Sliding 13.4 mm rearward on a 51.96 mm cage, this sleeve clamps the collet of an indexing fixture: it presses 12 balls of 7.94 mm inward by 1.5 mm until they are flush with the cage, and must then hold them without a hand on the lever. From the body's front face, the balls lie at 100.5 mm, and the travel ends on two 60 mm faces, at 80 mm in front and 123.5 mm behind; a yoke moves the sleeve by two opposite 6 mm pins, whose tips reach in to 30.1 mm radius and stand at 117.9 mm when clamped, while the sleeve turns with the spindle. At full grip the balls push out with 4.1 kN in all, and the yoke can give 860 N; it is greased, some coolant gets in, and the yearly number is 1,000.

The balls roll and slide on the bore under load, so the sleeve is turned from 100Cr6, hardened to HRC 60 and ground inside.

The bore has four zones. Open, the balls rest in a 55 mm room. A 16 degree ramp then takes up most of the 1.5 mm quickly, and a 3.6 degree ramp does the last 0.35 mm, where the force is high. With friction of 0.1 that needs 4.1 kN × tan 9.3° = 0.67 kN. One even ramp over the same 9.5 mm would be 9 degrees and need 4.1 × tan 14.7° = 1.08 kN, more than the yoke gives.

The balls end 3 mm inside a level 52 mm land. It has no slope for them to push back on, so the grip holds by itself.

The length of 30.1 mm is the 43.5 mm between the stops less the travel. The groove for the yoke's pins is 6.2 mm wide and 59 mm across at its floor, 0.6 mm below the tips.

CAD program (OpenSCAD, mm):

```openscad
// Cam sleeve.

$fn = 180;
eps = 0.01;

RETAINER_REAR = 80;
BALL_LIFT = 1.5;
CAGE_D = 52;
CAGE_REAR = 123.5;
SLEEVE_D = 66;
LAND_END = 103.5;
SQUEEZE_END = 109;
SQUEEZE_RISE = 0.35;
RAMP_END = 113;
GROOVE_D = 59;
GROOVE_W = 6.2;
YOKE_ARM = 37;
YOKE_BACK = 6;
YOKE_SWING = 21;
FULCRUM_X = 114;
GROOVE_REAR = FULCRUM_X + YOKE_ARM * sin(YOKE_BACK) + GROOVE_W / 2;
SLEEVE_FRONT = RETAINER_REAR + YOKE_ARM * (sin(YOKE_BACK) + sin(YOKE_SWING - YOKE_BACK));

// Level land, slow squeeze ramp, quick take-up ramp, and the room in which the balls are free.
free = CAGE_D + 2 * BALL_LIFT;
sleeve_bore = [
    [free, CAGE_REAR],
    [free, RAMP_END],
    [CAGE_D + 2 * SQUEEZE_RISE, SQUEEZE_END],
    [CAGE_D, LAND_END],
    [CAGE_D, SLEEVE_FRONT]
];

// A turned piece, from the (diameter, station) corners of its half section.
module turned(corners) {
    rotate_extrude()
        polygon([for (c = corners) [c[0] / 2, c[1]]]);
}

module sleeve() {
    difference() {
        turned(concat(sleeve_bore, [
            [SLEEVE_D - 2, SLEEVE_FRONT],
            [SLEEVE_D, SLEEVE_FRONT + 1],
            [SLEEVE_D, CAGE_REAR - 0.5],
            [SLEEVE_D - 1, CAGE_REAR]
        ]));
        turned([
            [GROOVE_D, GROOVE_REAR],
            [SLEEVE_D + 2 * eps, GROOVE_REAR],
            [SLEEVE_D + 2 * eps, GROOVE_REAR - GROOVE_W],
            [GROOVE_D, GROOVE_REAR - GROOVE_W]
        ]);
    }
}

sleeve();
```
